- Closes the outer side of a robot's left shoulder ear, over a gear hub and its screws, against dust and fingers.
- Coordinates: x forward, z up from the foot, y left from the centre plane. The shoulder axis is at x = 30, z = 395.
- Seat: a flat face on the casting at y = 88, with M4 threads 9 deep at (x, z) = (30, 454), (79, 362), (-37, 371). A relief in it, 20 across and 0.8 deep round (30, 469), takes the vestige of the cover's gate.
- The casting's skin must run on over the cover. Its rounded sections, as back, front and half width: z 305: -93, 85, 105.5; z 350: -76, 98, 105; z 395: -59, 111, 104; from z 435: -52, 112, 104. The top closes round the axis at 82 mm radius.
- Lower seam through (125, 395), (72, 336), (-28, 336), (-85, 405), its two lower corners rounded 45.
- Wiped clean, often removed; no working load.
- 1,000 a year, with a mirrored one for the other side.

A doubly curved skin that must meet its neighbour all round, a thousand times a year, suits injection moulding. ABS is tough enough for knocks and can be moulded in the final colour, so it needs no paint.

The cover is a shallow shell, about 16 mm deep from its rim to the skin at the axis. The skin and the lower wall are 2.5 mm thick, and the inside corner along the lower wall is rounded 1.3. The lower wall leans 1.5° so that the part leaves a simple two-plate tool. A gap of 0.4 mm at the seat absorbs the scatter of casting and moulding. The casting's edge stands square to the seat, so the lean opens the gap to about 0.8 mm at the skin.

Each screw stands in a tube moulded down to the seat, so tightening it presses plastic on metal and does not bend the skin. The head sits on 3 mm of plastic in an 8 mm well. Only the rear head is sunk all round, as the skin falls away at the other two: the top one stands about 1 mm proud on its upper side, and the front one's well runs out at the lower front, where the head shows its full 4 mm. Both hold, but a cloth must go round them. An M4 x 10 screw then reaches 7 mm into the thread.

CAD program (CadQuery, mm):

```python
"""Left shoulder cover."""

import math
import cadquery as cq


def sin(angle):
    return math.sin(math.radians(angle))


def tan(angle):
    return math.tan(math.radians(angle))


J2_HIGH = 395
DRAFT = 1.5
CLEAR = {3: 3.4, 4: 4.5, 5: 5.5, 6: 6.6, 8: 9, 10: 12}
HEAD = {3: 5.5, 4: 7, 5: 8.5, 6: 10, 8: 13, 10: 16}  # ISO 4762
COVER_WALL, COVER_COVE, COVER_GAP, COVER_SEAT = 2.5, 1.3, 0.4, 3  # moulded covers: wall, inside corners, seam, plastic under a screw head
SHOULDER_FOOT = 197.5
SHOULDER_ROWS = ((SHOULDER_FOOT - 5, -107, 107, 107, 2, 2, 0), (222, -107, 107, 107, 2, 2, 0), (262, -104, 99, 106.5, 2.1, 2.2, 0),
                 (305, -93, 85, 105.5, 2.6, 3.1, 0), (350, -76, 98, 105, 3.3, 3.8, 0), (395, -59, 111, 104, 4, 4, 0),
                 (435, -52, 112, 104, 4, 4, 0), (477, -52, 112, 104, 4, 4, 0))
EAR_RIM = 88
EAR_SEAM = ((125, 395), (72, 336), (-28, 336), (-85, 405))  # lower edge of the covers
EAR_CORNER = 45  # radius of its two lowest corners
EAR_SCREWS = ((30, 454), (79, 362), (-37, 371))


def inset(points, by):
    """A clockwise polygon with each edge moved inward."""
    moved = []
    for k, point in enumerate(points):
        before, here, after = cq.Vector(*points[k - 1]), cq.Vector(*point), cq.Vector(*points[(k + 1) % len(points)])
        u, v = (here - before).normalized(), (after - here).normalized()
        step = cq.Vector(u.y + v.y, -u.x - v.x) * (by / (1 + u.dot(v)))
        moved.append((here.x + step.x, here.y + step.y))
    return moved


def turned(profile, at, turn):
    """A half section (radius, height) revolved about an axis along y that stands on the rim at (x, z)."""
    return (
        cq.Workplane("XY")
        .polyline(profile)
        .close()
        .revolve(360, (0, 0), (0, 1))
        .rotate((0, 0, 0), (0, 1, 0), -turn)
        .translate((at[0], EAR_RIM, at[1]))
    )


def section(z, back, front, half, full_back, full_front, shear, rise):
    """The outline of a sculpted link at z: a superellipse, drafted from y = 0; rise climbs its round end."""
    mid, deep, steps, fine = (back + front) / 2, (front - back) / 2, 20, []
    slope = tan(DRAFT) * min(1, max(full_back, full_front) - 2)
    for k in range(361):
        n = full_front if k < 180 else full_back
        v = (1 - rise ** n) ** (1 / n) * sin(k / 2) ** (2 / n) if 0 < k < 360 else 0
        u = math.sqrt(max(max(1 - v ** n, 0) ** (2 / n) - rise ** 2, 0)) * (deep - slope * half * v) * ((k < 180) - (k > 180))
        fine.append(cq.Vector(mid + u, half * v, z - shear * u))
    run = [0]
    for a, b in zip(fine, fine[1:]):
        run.append(run[-1] + (b - a).Length)
    points = [fine[0]]
    for k in range(1, steps):
        s = run[-1] * k / steps
        i = sum(r <= s for r in run) - 1
        points.append(fine[i] + (fine[i + 1] - fine[i]) * ((s - run[i]) / (run[i + 1] - run[i])))
    points.append(fine[-1])
    ways = [cq.Vector(-slope, way, shear * slope).normalized() * (run[-1] / steps) for way in (1, -1)]
    return cq.Wire.assembleEdges([
        cq.Edge.makeSpline(
            [cq.Vector(p.x, way * p.y, p.z) for p in points],
            tangents=[cq.Vector(w.x, way * w.y, w.z) for w in ways],
            parameters=list(range(steps + 1)),
            scale=False,
        )
        for way in (1, -1)
    ])


def row_at(rows, z):
    """The row at z, on curves that pass through the given rows and never overshoot them."""
    rates = [[(v - u) / (b[0] - a[0]) for u, v in zip(a, b)] for a, b in zip(rows, rows[1:])]
    slopes = [rates[0], *([2 * p * q / (p + q) if p * q > 0 else 0 for p, q in zip(a, b)] for a, b in zip(rates, rates[1:])), rates[-1]]
    k = min(max(sum(r[0] <= z for r in rows) - 1, 0), len(rows) - 2)
    h = rows[k + 1][0] - rows[k][0]
    t = (z - rows[k][0]) / h
    return [(1 + 2 * t) * (1 - t) ** 2 * a + t * (1 - t) ** 2 * h * p + t * t * (3 - 2 * t) * b + t * t * (t - 1) * h * q
            for a, b, p, q in zip(rows[k], rows[k + 1], slopes[k], slopes[k + 1])]


def limb(rows, axis, wall=0, start=None):
    """A sculpted link lofted through its rows and closed round the joint at height axis; with a wall, the room inside it."""
    start, radius = rows[0][0] if start is None else start, rows[-1][0] - axis - wall
    count = round((axis - start) / 16)
    levels = [(start + (axis - start) * k / count, 0) for k in range(count)]
    levels += [(axis + radius * sin(a), sin(a)) for a in (0, 11, 22, 33, 43, 53, 62, 70, 77, 84)]
    outlines = []
    for z, rise in levels:
        (_, back, front, half, *form), below, above = row_at(rows, z), row_at(rows, z - 1), row_at(rows, z + 1)
        thick = [wall * math.hypot(1, (above[i] - below[i]) / 2) for i in (1, 2, 3)]
        outlines.append(section(z, back + thick[0], front - thick[1], half - thick[2], *form, rise))
    return cq.Workplane(obj=cq.Solid.makeLoft(outlines))


def ear_outline(by):
    points = inset((*EAR_SEAM, (-85, 520), (125, 520)), by)
    return cq.Sketch().polygon([*points, points[0]]).vertices("<Y").fillet(EAR_CORNER - by).reset()


def ear_zone(by, lift=0):
    """All that a shoulder cover replaces; by moves its lower edge up."""
    rim = EAR_RIM + lift
    depth = 125 - rim
    return (
        cq.Workplane("XZ", origin=(0, rim, 0))
        .placeSketch(
            ear_outline(by),
            ear_outline(by + depth * tan(DRAFT)).moved(cq.Location(cq.Vector(0, 0, -depth))),
        )
        .loft(ruled=True)
    )


def coved(room):
    """Rounds the inside corner in which a cover's lower wall meets its skin."""
    skin = max(room.faces("%BSPLINE").vals(), key=lambda face: face.Area())
    return room.newObject([edge for edge in skin.Edges() if edge.Center().y > EAR_RIM]).fillet(COVER_COVE)


def make_left_shoulder_cover(m=4):
    bore = HEAD[m] + 1
    boss = ((0, -2), (bore / 2 + 1.6, -2), (bore / 2 + 1.6 + 42 * tan(1), 40), (0, 40))
    pin = ((0, -1), (CLEAR[m] / 2 - 0.02, -1), (CLEAR[m] / 2 + 0.06, COVER_SEAT), (bore / 2, COVER_SEAT), (bore / 2 + 40 * tan(1), 40), (0, 40))

    outer = limb(SHOULDER_ROWS, J2_HIGH).intersect(ear_zone(COVER_GAP))
    room = coved(limb(SHOULDER_ROWS, J2_HIGH, COVER_WALL, 300).intersect(ear_zone(COVER_GAP + COVER_WALL, -1)))
    for p in EAR_SCREWS:
        room = room.cut(turned(boss, p, 17))

    shell = outer.cut(room)
    for p in EAR_SCREWS:
        shell = shell.cut(turned(pin, p, 23))
    return shell


result = make_left_shoulder_cover()
```
